We need the fixed core of a drone's outrunner motor. It holds the windings and both bearings, and bolts to the pod below.

Datum: rotor axis; z = 0 is the lower bearing's outer face.

- Pod: a seat at z = 2 with a 50 mm opening, which a pocket 33 mm wide extends to x = ±38. Four M4 screws come from below at x = ±30, y = ±22, and their tips reach z = 8. The pod is 60 mm wide in y.
- Stator: 34 mm bore, core from z = 14 to 34, with coils 3 mm beyond each face.
- Bearings: two 12 x 24 x 6 mm, at z = 0 to 6 and 28 to 34. A wave spring 1.5 mm high works under the upper one.
- The turning magnet ring, 90 mm outside, begins at z = 9.
- Three 3.2 mm phase leads rise at x = -33.
- Cooling air enters from below.
- Loads: 150 N of thrust and 6 N m of torque.
- 1,200 a year, for outdoor use.

The air gap depends on the stator and both bearings sharing one axis. I therefore turn the base from 6061-T6, with the stator's seat and both bearing seats cut in one chucking.

A hub of 33.95 mm carries the stator, which rests on a 38 mm shoulder at z = 14. The stator slides on with 0.05 mm of play and is glued: over its 20 mm of length, 6 N m puts about 0.17 MPa of shear on the glue. The bearing seats are 24.02 mm wide, which leaves nearly 5 mm of wall round the upper one. The upper seat is 7.5 mm deep: 6 for the bearing and 1.5 for the spring. Between the seats the bore narrows to 21.5 mm and forms both shoulders.

The flange is 90 mm wide and runs from z = 2 to 8, so it clears the magnet ring by 1 mm and gives the M4 screws 6 mm of thread. Its 49.9 mm pilot centres it in the pod.

Eight 8 mm air holes lie in two groups where the flange overhangs the pod's sides. A 9 mm hole passes the phase leads. The bearing seats are masked when the part is anodised.

The model, in build123d:

```python
"""Motor base."""

import math
from build123d import *

POD_TOP = 2
POCKET_D = 50
MOTOR_SCREWS = [(x, y) for x in (-30, 30) for y in (-22, 22)]
MOTOR_D = 90
BASE_TOP = 8
STATOR_BORE = 34
STATOR_Z = 14
STACK = 20
BEARING_D = 24
BEARING_W = 6
SEAT_H7 = BEARING_D + 0.02
STATOR_TOP = STATOR_Z + STACK
PRELOAD_GAP = 1.5
INLET_D, INLET_R, INLET_ANGLES = 8, 37, [side + a for side in (90, 270) for a in (-24, -8, 8, 24)]
PHASE_HOLE_X = -33
PHASE_HOLE = 9
BASE_BORE = 21.5
BASE_UPPER = [(STATOR_BORE / 2 - 0.5, STATOR_TOP), (STATOR_BORE / 2 - 0.025, STATOR_TOP - 0.5), (STATOR_BORE / 2 - 0.025, STATOR_Z), (19, STATOR_Z), (19, BASE_TOP), (MOTOR_D / 2, BASE_TOP)]
BASE_LOWER = [(POCKET_D / 2 - 0.55, 0), (POCKET_D / 2 - 0.05, 0.5), (POCKET_D / 2 - 0.05, POD_TOP), (MOTOR_D / 2 - 1, POD_TOP), (MOTOR_D / 2, POD_TOP + 1)]
LOWER_SEAT, UPPER_SEAT = ([(SEAT_H7 / 2 + 0.3, 0), (SEAT_H7 / 2, 0.3), (SEAT_H7 / 2, depth), (BASE_BORE / 2, depth)] for depth in (BEARING_W, BEARING_W + PRELOAD_GAP))
DOWN = (Align.CENTER, Align.CENTER, Align.MAX)
CUT = Mode.SUBTRACT


def polar(angle, along, across=0):
    a = math.radians(angle)
    return along * math.cos(a) - across * math.sin(a), along * math.sin(a) + across * math.cos(a)


def lathe(profile, axis=Axis.Z, mode=Mode.ADD):
    """Revolves a profile of (radius, place along the axis)."""
    plane = Plane((0, 0, 0), x_dir=(0, 1, 0), z_dir=(0, 0, -1)) if axis == Axis.X else Plane.XZ
    with BuildSketch(plane) as half:
        Polygon(*profile, align=None)
    revolve(half.sketch, axis, mode=mode)


def drill(places, d, depth):
    """Holes that run against each place's z axis."""
    with Locations(*places):
        Cylinder(d / 2, depth, align=DOWN, mode=CUT)


def at_height(points, z):
    return [(x, y, z) for x, y in points]


INLETS = [polar(a, INLET_R) for a in INLET_ANGLES]

with BuildPart() as base:
    lathe(BASE_LOWER + BASE_UPPER[::-1] + [(r, STATOR_TOP - z) for r, z in UPPER_SEAT] + LOWER_SEAT[::-1])
    drill(at_height(MOTOR_SCREWS, BASE_TOP), 4, BASE_TOP)
    drill([(PHASE_HOLE_X, 0, BASE_TOP)], PHASE_HOLE, BASE_TOP)
    drill(at_height(INLETS, BASE_TOP), INLET_D, BASE_TOP)

result = base.part
```
